On a cutting carriage's cast deck, a reversing toggle and a speed dial need a marked plate that the operator can read in the wet; 300 are made a year. Take the dial's axis as datum. The toggle stands 33 mm from it. Their threaded necks are 12 mm (toggle) and 10 mm (dial), and each is clamped through plate and deck by its own nut, 15 and 13 mm across flats. The flat deck reaches 22 mm to either side of the line through both, 35 mm beyond the dial and 23 mm beyond the toggle. The dial turns 300°, with its middle square to that line, under a knob whose skirt is 27 mm across. The plate will be bedded in sealant in a shallow recess, flush with the deck.

The two nuts already hold the plate, so it needs no screws of its own. It is a flat sheet with two holes, 12.2 and 10.2 mm, laser cut from 1.5 mm 5052 aluminium, which stands wet use and takes paint. At 1.5 mm it needs only a shallow recess in the casting.

The outline is a 69 mm circle trimmed to 40 mm wide, with corners of 10 mm radius. It stays 2 mm inside the free deck at the sides, which leaves room for a bead of sealant.

The scale has eleven marks over the dial's 300°, one every 30°. Each is 3 mm long and starts 14.5 mm from the axis, just outside the knob's 13.5 mm skirt, so from straight above the knob hides none of them. Seen at a slant, it still hides those behind it. The marks are engraved 0.3 mm deep, so they can still be felt if the paint wears.

The eleven marks alone would show only the dial's steps, not which way the toggle drives the carriage, or which end of the scale is fast. So the plate is also engraved with a 6 mm arrow on each side of the toggle, 11 to 17 mm from its axis and square to the line through both controls, pointing away from the toggle, since the lever leans the way the carriage travels. The scale has a 2.5 mm minus and plus beside its slow and fast end marks, in the 60° gap between them. The dial runs faster clockwise, so the minus goes by the end mark farther from the toggle and the plus by the nearer one. Arrows and signs are as deep as the marks. The signs' strokes are 0.6 mm wide, twice the marks' width, so that the minus isn't taken for a twelfth mark.

The part in OpenSCAD (millimetres):

```openscad
// Control panel, in the carriage's frame, where +x is forward: the dial's axis
// is at x = -80, y = 0, the toggle lies toward -y, and the plate's face is up,
// at z = 126.

$fn = 96;

DECK_Z = 126;
PANEL_X = -80;
PANEL_Y = -15;
PANEL_L = 69;
PANEL_W = 40;
PANEL_T = 1.5;
PANEL_R = 10;
TOGGLE_Y = -33;
POT_Y = 0;
POT_SWEEP = 300;
TICKS = 11;
TICK_R = 16;
TICK_L = 3;
TICK_W = 0.3;  // width and depth
ARROW_START = 11;  // from the toggle's axis
ARROW_L = 6;
ARROW_HEAD = [3, 4];  // length, width
SIGN_L = 2.5;
SIGN_W = 0.6;  // twice a tick's, so that the minus doesn't pass for one
SIGN_TURN = 10;  // degrees from an end mark into the scale's gap
TOGGLE_HOLE = 12.2;
POT_HOLE = 10.2;
eps = 0.01;

module panel_outline() {
    translate([PANEL_X, PANEL_Y])
        offset(r = PANEL_R)
            offset(delta = -PANEL_R)
                intersection() {
                    circle(d = PANEL_L, $fn = 192);
                    square([PANEL_W, 2 * PANEL_L], center = true);
                }
}

// A round hole through the panel.
module bore(d, y) {
    translate([PANEL_X, y, DECK_Z - PANEL_T - eps])
        cylinder(d = d, h = PANEL_T + 2 * eps);
}

module control_holes() {
    bore(TOGGLE_HOLE, TOGGLE_Y);
    bore(POT_HOLE, POT_Y);
}

module speed_scale() {
    translate([PANEL_X, POT_Y, DECK_Z - TICK_W])
        linear_extrude(TICK_W + eps)
            for (i = [0 : TICKS - 1])
                rotate(-POT_SWEEP / 2 + i * POT_SWEEP / (TICKS - 1))
                    translate([TICK_R, 0])
                        square([TICK_L, TICK_W], center = true);
}

// The toggle's lever leans the way the carriage travels.
module travel_arrows() {
    neck = ARROW_L - ARROW_HEAD[0];
    half = ARROW_HEAD[1] / 2;
    translate([PANEL_X, TOGGLE_Y, DECK_Z - TICK_W])
        linear_extrude(TICK_W + eps)
            for (turn = [0, 180])
                rotate(turn)
                    translate([ARROW_START, 0])
                        polygon([[0, -SIGN_W / 2], [neck, -SIGN_W / 2], [neck, -half], [ARROW_L, 0],
                                 [neck, half], [neck, SIGN_W / 2], [0, SIGN_W / 2]]);
}

// Clockwise is faster: the plus is on the toggle's side, the minus on the other.
module speed_signs() {
    translate([PANEL_X, POT_Y, DECK_Z - TICK_W])
        linear_extrude(TICK_W + eps)
            for (side = [-1, 1]) {
                angle = side * (POT_SWEEP / 2 + SIGN_TURN);
                translate([TICK_R * cos(angle), TICK_R * sin(angle)]) {
                    square([SIGN_L, SIGN_W], center = true);
                    if (side < 0)
                        square([SIGN_W, SIGN_L], center = true);
                }
            }
}

difference() {
    translate([0, 0, DECK_Z - PANEL_T])
        linear_extrude(PANEL_T)
            panel_outline();
    control_holes();
    speed_scale();
    speed_signs();
    travel_arrows();
}
```
